Please design the long strut of a children's construction kit. It joins two connectors whose facing sides are 53 mm apart. From each side a peg 7.6 mm long stands on the strut's axis. The peg is a cross with arms 2.8 mm wide: 6.58 mm over two arms, 6.3 mm over the other two, with a nose rounded at 1.1 mm.

A child pushes the strut on and pulls it off by hand, again and again, with 10 to 20 N at each end. Nothing has to stop it turning on the peg. A battery box clips on two of these struts and needs 8.8 mm outside. One strut in each kit serves as a loose hand grip on a cross-shaped shaft, 5.4 mm over its arms, so that shaft must pass right through.

It is used in dry places, 0 to 40 °C. We need 1.4 million a year.

The fit has to be light and the same on every piece, so the bore matters most. I mould the tube in polypropylene, which bends often without cracking. Two slides meet in the middle and form the bore: a steel core sizes it more closely than extrusion would.

The bore is 6.5 mm, 0.08 mm less than the peg's tight arms. Since the other two arms stand clear, the tube only springs oval and need not stretch all round. With 8.8 mm outside, the wall there is 1.15 mm.

The last 6.5 mm at each end, which is the peg's length without its nose, are a 0.3 mm lead-in and then a parallel bore. Beyond that it narrows at 0.6 degrees a side, so that the cores draw. In the middle it is still 6.08 mm and clears the 5.4 mm shaft. The length is 53 mm, so the ends meet both connectors.

The model, in CadQuery:

```python
"""Long tube."""

import math
import cadquery as cq

DRAFT = 0.6  # degrees
LEAD_IN = 0.3
CUBE = 11  # across a connector's flats
TUBE_D = 8.8
TUBE_BORE = 6.5
SHORT_TUBE = 21
STEP = SHORT_TUBE + CUBE  # from node to node on a short tube
LONG_TUBE = 2 * STEP - CUBE
PEG_L = 7.6
PEG_NOSE = 1.1
PEG_GRIP = PEG_L - PEG_NOSE
LEAN = math.tan(math.radians(DRAFT))

length = LONG_TUBE

end, r = length / 2, TUBE_BORE / 2
land = end - PEG_GRIP
body = (
    cq.Workplane("XY")
    .polyline([
        (0, r - LEAN * land),
        (land, r),
        (end - LEAD_IN, r),
        (end, r + LEAD_IN),
        (end, TUBE_D / 2),
        (0, TUBE_D / 2),
    ])
    .close()
    .revolve(360, (0, 0, 0), (1, 0, 0))
    .mirror("YZ", union=True)
)

result = body
```
